A blower blows straight down into a low plenum above a filter. Left alone, its jet would strike one patch of the filter. Design the piece that breaks this jet and spreads the air sideways along the plenum.

Datum is the centre of the blower outlet, on the underside of the deck it blows through. The outlet is 170 mm wide across the cabinet and 90 mm from front to rear. Round it, four M6 nuts, 11 mm across flats, and their bolt ends stand up to 7 mm below the deck, at ±102 mm across and ±52 mm front to rear. The part hangs from the deck's flat underside. The plenum's floor lies 77 mm below the deck, and air must still pass under the part.

Each blower moves about 468 m3/h, or 0.13 m3/s, so the air arrives at 0.13 / 0.0153 = 8.5 m/s. It is filtered room air, dry. Two per cabinet, 600 a year.

The jet must be stopped without choking the blower. A bridge of sheet under the outlet does this: its slotted floor lets part of the air through, and its two open ends send the rest left and right, the long way of the plenum.

It is 1.5 mm DC01, laser cut with its slots, folded four times and powder coated. The bridge is 260 mm long and 150 mm wide inside, which covers the outlet and the nuts. Two 24 mm feet give room to weld it to the deck.

Inside it is 50 mm deep, and its floor is 1.5 mm thick, so 25.5 mm remain above the plenum's floor for air to flow beneath.

The floor has 17 slots of 120 x 4 mm, about 8100 mm2. The ends add 2 x 150 x 50 = 15 000 mm2. Together that is 1.5 times the outlet's 15 300 mm2, so the mean speed falls from 8.5 to 5.6 m/s. How evenly the filter is then fed remains to be measured.

The model, in CadQuery:

```python
"""Baffle. Breaks a blower's jet and spreads it along the plenum.

Drawn upside down: the feet meet the deck's underside at z = 0, and z runs down from there.
"""

import cadquery as cq

SHEET, BEND = 1.5, 1.5  # casing sheet, inside radius
CORNER = SHEET + BEND
LIP = 24
BAFFLE, BAFFLE_SLOT, BAFFLE_PITCH, BAFFLE_SLOTS = (260, 150, 50), (120, 4), 14, 17


def hat(length, span, high):
    """A bridge of sheet on two feet."""
    leg, toe = span / 2, span / 2 + LIP
    return (
        cq.Workplane("YZ")
        .moveTo(0, high)
        .lineTo(leg - BEND, high)
        .tangentArcPoint((leg, high - BEND), relative=False)
        .lineTo(leg, CORNER)
        .tangentArcPoint((leg + CORNER, 0), relative=False)
        .lineTo(toe, 0)
        .lineTo(toe, SHEET)
        .lineTo(leg + CORNER, SHEET)
        .tangentArcPoint((leg + SHEET, CORNER), relative=False)
        .lineTo(leg + SHEET, high - BEND)
        .tangentArcPoint((leg - BEND, high + SHEET), relative=False)
        .lineTo(0, high + SHEET)
        .mirrorY()
        .extrude(length / 2, both=True)
    )


slots = (
    cq.Workplane("XY", origin=(0, 0, BAFFLE[2]))
    .rarray(BAFFLE_PITCH, 1, BAFFLE_SLOTS, 1)
    .slot2D(*BAFFLE_SLOT, angle=90)
    .extrude(SHEET)
)
baffle = hat(*BAFFLE).cut(slots)

result = baffle
```
